- Half of the guard round a robot's base. It keeps feet, dust and strapping away from a cable conduit that rolls inside as the robot turns.
- Datum: the turning axis and the floor. Below the guard lies a cast deck at height 125 mm, which is left unmachined and reaches out to radius 446.
- Four cast lugs carry it. Their outer faces lie at radius 438, with radial M6 threads 12 mm deep at height 143, at ±24° and ±72° from the guard's middle.
- The conduit sweeps out to radius 415. Its two holders, one fixed to the deck and one that turns with the column under the skirt, reach out to radius 422.
- The column's skirt turns overhead, with its underside at height 545 and its rim at radius 450.
- Free arc: 82° to each side of the middle. The same part must serve on the left and the right.
- Load: kicks and knocks from pallet trucks, in a dusty hall.
- 1,600 a year.

The lugs already give the radius, so this is a sheet rolled to 438 mm inside. I take 2 mm mild steel, laser-cut flat with its holes and then rolled. The curve stiffens it. A dent must be 23 mm deep to reach the conduit, but only 16 mm to reach its holders, one of which comes round with the column.

It hangs on its screws, from height 127, 2 mm over the deck, to height 538, 7 mm under the turning skirt. That closes most of the gap without risk of rubbing. Its outside is at radius 440, within both deck and skirt.

The foot keeps clear of the deck because the deck is raw. It can lie a millimetre or more high, and the 6.6 mm holes give the M6 screws only 0.3 mm in height: on a deck 1 mm high, a guard that stood on it would miss its threads by 0.7 mm. The 2 mm leave room for such a deck. Some dust can pass this slit, as it can the wider one under the skirt.

The arc is 163°, which leaves half a degree, or about 4 mm, at each end for rolling error. The four 6.6 mm holes lie symmetrically about the middle, so one part fits both sides. All of them are near the foot, where the lugs are; the upper edge is free and relies on the curve. Black paint protects it.

The part in build123d (millimetres):

```python
"""Base band."""

import math
from functools import cache
from typing import NamedTuple
from build123d import *

CUT = Mode.SUBTRACT
PITCH = {3: 0.5, 4: 0.7, 5: 0.8, 6: 1, 8: 1.25, 10: 1.5, 12: 1.75, 16: 2, 20: 2.5, 24: 3}  # ISO 261 coarse
CORE = {3: 2.5, 4: 3.3, 5: 4.2, 6: 5, 8: 6.8, 10: 8.5, 12: 10.2, 16: 14, 20: 17.5, 24: 21}  # tap drills
CLEAR = {3: 3.4, 4: 4.5, 5: 5.5, 6: 6.6, 8: 9, 10: 11, 12: 13.5, 16: 17.5, 20: 22}  # ISO 273 medium
SCREW_HEAD = {3: 5.5, 4: 7, 5: 8.5, 6: 10, 8: 13, 10: 16, 12: 18, 16: 24, 20: 30}  # ISO 4762
SINK = {3: 6.5, 4: 8, 5: 10, 6: 11, 8: 15, 10: 18, 12: 20, 16: 26, 20: 33}  # DIN 974 counterbores
SOCKET = {3: 2.5, 4: 3, 5: 4, 6: 5, 8: 6, 10: 8, 12: 10, 16: 14, 20: 17}
POINT = 140  # drill point
STOCK = 3  # machining stock on castings


def level(z=0, x=0, y=0, way=1):
    """A plane that faces up (way 1) or down."""
    return Plane((x, y, z), x_dir=(1, 0, 0), z_dir=(0, 0, way))


def polar(radius, angle):
    return radius * math.cos(math.radians(angle)), radius * math.sin(math.radians(angle))


def radial(angle, radius, z):
    """A plane that looks outward from the vertical axis."""
    return Plane((*polar(radius, angle), z), x_dir=(0, 0, 1), z_dir=(*polar(1, angle), 0))


def ring(radius, count, start=None):
    """Evenly spaced points, by default astride the x axis."""
    return tuple(polar(radius, (180 / count if start is None else start) + 360 * k / count) for k in range(count))


def outline(points):
    """A face through corners (x, y) or (x, y, radius)."""
    spots, ends, edges = [Vector(p[0], p[1]) for p in points], [], []
    for k, (p, here) in enumerate(zip(points, spots)):
        if len(p) < 3 or not p[2]:
            ends.append((here, None, here))
            continue
        back, on = (spots[k - 1] - here).normalized(), (spots[(k + 1) % len(spots)] - here).normalized()
        half = math.acos(back.dot(on)) / 2
        run = p[2] / math.tan(half)
        ends.append((here + back * run, here + (back + on).normalized() * (p[2] / math.sin(half) - p[2]), here + on * run))
    for (a, middle, b), (c, _, _) in zip(ends, ends[1:] + ends[:1]):
        edges += [Edge.make_three_point_arc(a, middle, b)] if middle is not None else []
        edges += [Edge.make_line(b, c)] if (c - b).length > 1e-6 else []
    face = Face(Wire(edges))
    return face if face.normal_at().Z > 0 else -face


def oblong(x0, x1, y0, y1, radius=0):
    return outline([(x0, y0, radius), (x1, y0, radius), (x1, y1, radius), (x0, y1, radius)])


def spun(profile, on=Plane.XY):
    """The solid that a profile of (radius, height) corners sweeps about the plane's normal."""
    return Solid.revolve(Plane.XZ * outline(profile), 360, Axis.Z).moved(on.location)


def turn(profile, on=Plane.XY, mode=Mode.ADD):
    """Revolves a profile of (radius, height) corners about the plane's normal."""
    revolve(on.location * (Plane.XZ * outline(profile)), Axis(on.origin, on.z_dir), mode=mode)


def pad(sketch, on, height, mode=Mode.ADD):
    """Extrudes one or several faces from a plane."""
    extrude([on.location * face for face in (sketch if isinstance(sketch, list) else [sketch])], height, dir=on.z_dir, mode=mode)


class Holes(NamedTuple):
    """Like holes that enter at a face. thread: tapped so deep; sink: a counterbore (d, height) that stands on the face; fine: the pitch of a fine thread."""

    face: Plane
    points: tuple
    d: float
    depth: float
    thread: float = 0
    sink: tuple = None
    ream: bool = False
    point: float = POINT
    fine: float = 0

    @property
    def core(self):
        return self.d - self.fine if self.fine else CORE[self.d]

    def profile(self):
        r = (self.core if self.thread else self.d) / 2
        mouth = [(0, self.sink[1]), (self.sink[0] / 2, self.sink[1]), (self.sink[0] / 2, 0), (self.d / 2, 0)] if self.sink else [(0, STOCK), (self.d / 2, STOCK)]
        tapped = [(self.d / 2, -self.thread), (r, -self.thread)] if self.thread else []
        return [*mouth, *tapped, (r, -self.depth), (0, -self.depth - r / math.tan(math.radians(self.point / 2)))]

    def places(self):
        return [self.face.location * Pos(*p) for p in self.points]


def tapped(face, points, size, thread):
    return Holes(face, points, size, thread + math.ceil(2.5 * PITCH[size]), thread)


def drill(*patterns):
    """Cuts patterns of holes out of the part that is being built."""
    add([bit.moved(place) for holes in patterns for bit in [spun(holes.profile())] for place in holes.places()], mode=CUT)


class Bolts(NamedTuple):
    """A screwed joint. Its methods take the joint's face, looking toward the heads; grip lies between that face and the heads."""

    points: tuple
    size: int
    grip: float
    length: int

    def clear(self, face, sunk=0, past=1):
        return Holes(face.offset(self.grip), self.points, CLEAR[self.size], self.grip + past, sink=(SINK[self.size], sunk) if sunk else None)

    def tapped(self, face):
        return tapped(face, self.points, self.size, math.ceil(self.length - self.grip + 1.5 * PITCH[self.size]))

    def screws(self, face, frame=Location()):
        return [frame * place * make_screw(self.size, self.length) for place in self.clear(face).places()]


@cache
def make_screw(size, length):
    """Socket cap screw, ISO 4762."""
    head, edge = SCREW_HEAD[size] / 2, size / 10
    with BuildPart() as screw:
        turn([(0, -length), (size / 2 - 0.6, -length), (size / 2, 0.6 - length), (size / 2, 0), (head, 0), (head, size - edge), (head - edge, size), (0, size)])
        pad(outline(ring(SOCKET[size] / math.sqrt(3), 6)), level(size), -0.55 * size, CUT)
    return screw.part


DECK_Z = 125
BAND_R, BAND_GAUGE, BAND_TOP, BAND_ARC = 438, 2, 538, 163
BAND_FOOT = DECK_Z + 2  # clear of the raw deck, which may lie high: the band hangs on its screws
BAND_SCREW_ANGLES = (-72, -24, 24, 72)
BAND_SCREW_Z = DECK_Z + 18
BAND_BOLT = Bolts(((0, 0),), 6, BAND_GAUGE, 12)


@cache
def make_base_band():
    with BuildPart() as band:
        revolve(Rot(0, 0, -BAND_ARC / 2) * (Plane.XZ * oblong(BAND_R, BAND_R + BAND_GAUGE, BAND_FOOT, BAND_TOP)), Axis.Z, BAND_ARC)
        drill(*(BAND_BOLT.clear(radial(a, BAND_R, BAND_SCREW_Z)) for a in BAND_SCREW_ANGLES))
    return band.part


result = make_base_band()
```
